Bare fingers lift a hot pot lid by this knob, with steam at 100 °C just beneath.

It stands at the centre of a dish in the lid, on a gasket 15 mm across that lifts it 0.85 mm off the floor. The floor is flat for 25 mm. From there the dish rises to a crest over 6 mm higher at radius 37.5 mm. Measured from the knob's foot, an M4 screw comes up 6.6 mm on the axis. It runs into a bought insert 10 mm long, with M4 inside and a coarse 8 mm thread outside, which must be sunk 1 mm into the foot so that the screw clamps the knob itself.

Keep the top within 30 mm of the dish floor, or the pot won't pack. The knob is the orange accent of the range. Quantity is 100,000 a year.

Beech keeps the heat from the fingers and takes the insert's coarse thread well. The knob is turned from dowel, drilled and parted off in one chucking, then sanded and lacquered orange.

It is 15.5 mm high, so it stands nearly 10 mm above the dish's crest: enough to grip, and well within the packing limit. The top is 33 mm across and the foot 25 mm, so the sides lean in by 4 mm and fingertips can pull from below. The foot matches the flat of the dish. Both edges are rounded to 1 mm, which is kinder to fingers and to the lacquer.

The pilot hole is 6.5 mm, so the insert's thread bites 0.75 mm a side. It is 12 mm deep: 1 mm for the sunk insert, 10 mm for its length and 1 mm to spare. That leaves 3.5 mm of solid wood on top.

CAD program (CadQuery, mm):

```python
"""Knob."""

import cadquery as cq

KNOB_D = 33
KNOB_FOOT_D = 25
KNOB_H = 15.5
KNOB_SIDE_R = 60
KNOB_EDGE_R = 1
PILOT_D = 6.5  # the insert's outer thread cuts 0.75 a side into this hole
PILOT_DEPTH = 12


def knob_section():
    foot, top = (KNOB_FOOT_D / 2, 0), (KNOB_D / 2, KNOB_H)
    outline = (
        cq.Workplane("XY")
        .polyline([foot, (0, 0), (0, KNOB_H), top])
        .radiusArc(foot, KNOB_SIDE_R)
        .close()
    )
    return cq.Sketch().face(outline.val()).vertices("not <X").fillet(KNOB_EDGE_R)


half = knob_section()
knob = (
    cq.Workplane("XZ")
    .placeSketch(half)
    .revolve(360, (0, 0, 0), (0, 1, 0))
    .faces("<Z")
    .workplane(origin=(0, 0, 0))
    .hole(PILOT_D, PILOT_DEPTH)
)

result = knob
```
